In a wheel drive, this part joins a gearmotor inside a 3 mm chassis wall to a bearing housing outside it. Distances run outward from the wall's outer face.

- Wall: 66 mm hole, with four M6 threads on an 84 mm circle.
- Gearbox: 62 mm across, face at -3 mm, pilot 40 mm across and 2.8 high, four M5 threads on a 52 mm circle, set 45 degrees from the wall's.
- Housing: 100 mm flange with its face at 6 mm and clearance holes in line with the wall's threads; inside it a 64 mm recess from 6 to 12 mm, then a 42 mm bore.
- A bearing's outer ring, 42 mm across, starts at 27 mm and must be held there.
- A 28 mm shaft turns inside, from 2 to 27 mm.
- Peak torque 40 N m.
- The motor must go in and out from outside, through the wall.

We need 200 a year.

Everything here is round and shares one axis, so the part is turned from 6061-T6 in two chuckings and then drilled.

A 65.7 mm spigot sits in the wall's hole. The gearbox pilot enters a 40.05 mm bore, 3.5 mm deep, so the pilot never bottoms. The 100 mm flange is 6 mm thick and is clamped between wall and housing by the same four M6 screws, through 6.6 mm holes.

A 41.9 mm boss runs on to 27 mm. It enters the housing's bore for 15 mm, which lines the gearbox up with the bearings, and its end holds the outer ring. The 36 mm bore leaves 4 mm round the shaft.

The gearbox screws go in from outside, so motor and flange slide through the wall as a unit. Their 8.5 mm heads clear the boss by 0.8 mm and fit the housing's recess. At 40 N m each carries 40 / (4 × 0.026) = 385 N, which clamping friction takes.

The part in CadQuery (millimetres):

```python
"""Motor flange."""

import cadquery as cq

CLEAR = {3: 3.4, 4: 4.5, 5: 5.5, 6: 6.6, 8: 9, 10: 11}  # clearance holes, ISO 273
SHEET_T = 3
GEARBOX_PILOT = 40
GEARBOX_PCD = 52
CARTRIDGE_HOLE = 66
CARTRIDGE_D = 100
CARTRIDGE_PCD = 84
MOTOR_FLANGE_T = 6
BEARING_D = 42
BEARING_AT = (27, 48)

edge = 0.5
spigot_r = (CARTRIDGE_HOLE - 0.3) / 2
flange_r = CARTRIDGE_D / 2
boss_r = (BEARING_D - 0.1) / 2
pilot_r = (GEARBOX_PILOT + 0.05) / 2
bore_r = 36 / 2
top = BEARING_AT[0]

# A turned outline as (radius, z), with its outer corners chamfered
MOTOR_FLANGE = [
    # outside, going up
    (spigot_r - edge, -SHEET_T),
    (spigot_r, -SHEET_T + edge),
    (spigot_r, 0),
    (flange_r - edge, 0),
    (flange_r, edge),
    (flange_r, MOTOR_FLANGE_T - edge),
    (flange_r - edge, MOTOR_FLANGE_T),
    (boss_r, MOTOR_FLANGE_T),
    (boss_r, top - edge),
    (boss_r - edge, top),
    # inside, going down
    (bore_r + edge, top),
    (bore_r, top - edge),
    (bore_r, 0.5 + edge),
    (bore_r + edge, 0.5),
    (pilot_r, 0.5),
    (pilot_r, -SHEET_T + edge),
    (pilot_r + edge, -SHEET_T),
]

flange_top = cq.Workplane("XY", origin=(0, 0, MOTOR_FLANGE_T))

flange = (
    cq.Workplane("XZ")
    .polyline(MOTOR_FLANGE)
    .close()
    .revolve(360, (0, 0), (0, 1))
    .copyWorkplane(flange_top)
    .polarArray(GEARBOX_PCD / 2, 0, 360, 4)
    .hole(CLEAR[5])
    .copyWorkplane(flange_top)
    .polarArray(CARTRIDGE_PCD / 2, 45, 360, 4)
    .hole(CLEAR[6])
)

result = flange
```
